Please design the upper arm that carries a robot's floating brush unit. Datum is its pivot axis, with x outward along the arm.

Bushes for 8 mm shoulder screws (M6 thread) sit in blocks on either side; their flanges face each other 130.4 mm apart. The unit hangs on a ball joint at x 117, a rod end with an M12 stud. Its seating face, with the jam nut on, is 28 mm from the ball, and 26 mm of stud goes beyond that. A spring strut pushes up from below at x 53, through an eye 12 mm thick, 18 mm in diameter, on an 8 mm bolt.

The arm swings from 10 degrees below level to 35 above. The deck is 17 mm under the pivot and ends at x 18. The unit weighs 160 N; count on five times that in jolts. Outdoors, wet. 120 a year.

Wide pivots and a single ball at the nose suggest a T. The crossbar is 130 mm wide, which leaves 0.2 mm at each bush flange. A blind M6 thread in each end takes the shoulder screw.

I mill it from 6061 plate, 19 mm thick, and anodise it. At full lift the crossbar's back edge, 12 mm behind the pivot, dips 14.7 mm and still clears the deck by 2 mm.

The stem widens to 38 mm at the strut and has a 12.2 mm slot for its eye, so the bolt is held on both sides. In a jolt, 800 N acts 64 mm beyond that bolt. The two cheeks, less the bolt hole, have a section modulus of 1430 mm3, so the stress is 36 MPa.

The nose ends at x 89. Its M12 thread runs 22 mm into the slot, and the stud's end stays 1 mm short of the strut's eye.

CAD program (build123d, mm):

```python
"""Rocker."""

from collections import namedtuple
from build123d import *

G18, G14, G12 = 9.73, 13.16, 20.96  # pipe threads G1/8, G1/4 and G1/2 to ISO 228
PITCH = {3: 0.5, 4: 0.7, 5: 0.8, 6: 1, 8: 1.25, 10: 1.5, 12: 1.75, 20: 1.5, G18: 0.907, G14: 1.337, G12: 1.814}
TAP_DRILL = {3: 2.5, 4: 3.3, 5: 4.2, 6: 5, 8: 6.8, 10: 8.5, 12: 10.2, G18: 8.8, G14: 11.8, G12: 19}
RodEnd = namedtuple("RodEnd", "name d ball width eye thick length neck out")  # ISO 12240-4; out: from the ball to the face that it is screwed into
ROCKER_END = RodEnd("Rocker rod end", 12, 22.2, 16, 32, 12, 54, 21, 28)
LINK = 117
PIN_D = 8
FORK_GAP = 12.2
ROCKER_T, ROCKER_Y, STRUT_LEVER = 19, 65, 53
X = Vector(1, 0, 0)
Y = Vector(0, 1, 0)
CUT = Mode.SUBTRACT


def rod(d, start, way, length, mode=Mode.ADD):
    add(Solid.make_cylinder(d / 2, length, Plane(origin=start, z_dir=way)), mode=mode)


def outline(*points):
    """A polygon that faces up, whichever way round its corners are given."""
    points = [tuple(p)[:2] for p in points]
    turn = sum(a[0] * b[1] - a[1] * b[0] for a, b in zip(points, points[1:] + points[:1]))
    Polygon(*points[:: 1 if turn > 0 else -1], align=None)


Drilling = namedtuple("Drilling", "kind d at way depth")


def drill(holes):
    """Holes that are drilled, reamed or tapped through, or blind with their drill point and the tap's run-out."""
    for kind, d, at, way, depth in holes:
        rod(d, at, way, depth, CUT)
        if kind.startswith("blind"):
            r, deep = (d / 2, depth) if kind == "blind" else (TAP_DRILL[d] / 2, depth + 3 * PITCH[d])
            rod(2 * r, at, way, deep, CUT)
            add(Solid.make_cone(r, 0, 0.6 * r, Plane(origin=Vector(at) + way * deep, z_dir=way)), mode=CUT)


ROCKER_NOSE, ROCKER_SLOT = LINK - ROCKER_END.out, (STRUT_LEVER - 16, STRUT_LEVER + 14)
ROCKER_CHEEK = 19
ROCKER_HOLES = [*[Drilling("blind tap", 6, (0, side * ROCKER_Y, 0), Y * -side, 13) for side in (-1, 1)],
                Drilling("drill", PIN_D + 0.1, (STRUT_LEVER, ROCKER_CHEEK, 0), -Y, 2 * ROCKER_CHEEK), Drilling("tap", ROCKER_END.d, (ROCKER_NOSE, 0, 0), -X, ROCKER_NOSE - ROCKER_SLOT[1] + 3)]

with BuildPart() as rocker:
    with BuildSketch() as plan:
        half = [(-12, ROCKER_Y), (14, ROCKER_Y), (14, 14), (STRUT_LEVER - 22, 14), (STRUT_LEVER - 13, ROCKER_CHEEK), (STRUT_LEVER + 15, ROCKER_CHEEK), (ROCKER_NOSE, 12)]
        outline(*half, *[(x, -y) for x, y in half[::-1]])
        fillet([v for v in plan.vertices() if 13 < abs(v.Y) < 20], 8)
        with Locations((sum(ROCKER_SLOT) / 2, 0)):
            RectangleRounded(ROCKER_SLOT[1] - ROCKER_SLOT[0], FORK_GAP, 5, mode=CUT)
    extrude(amount=ROCKER_T / 2, both=True)
    drill(ROCKER_HOLES)

result = rocker.part
```
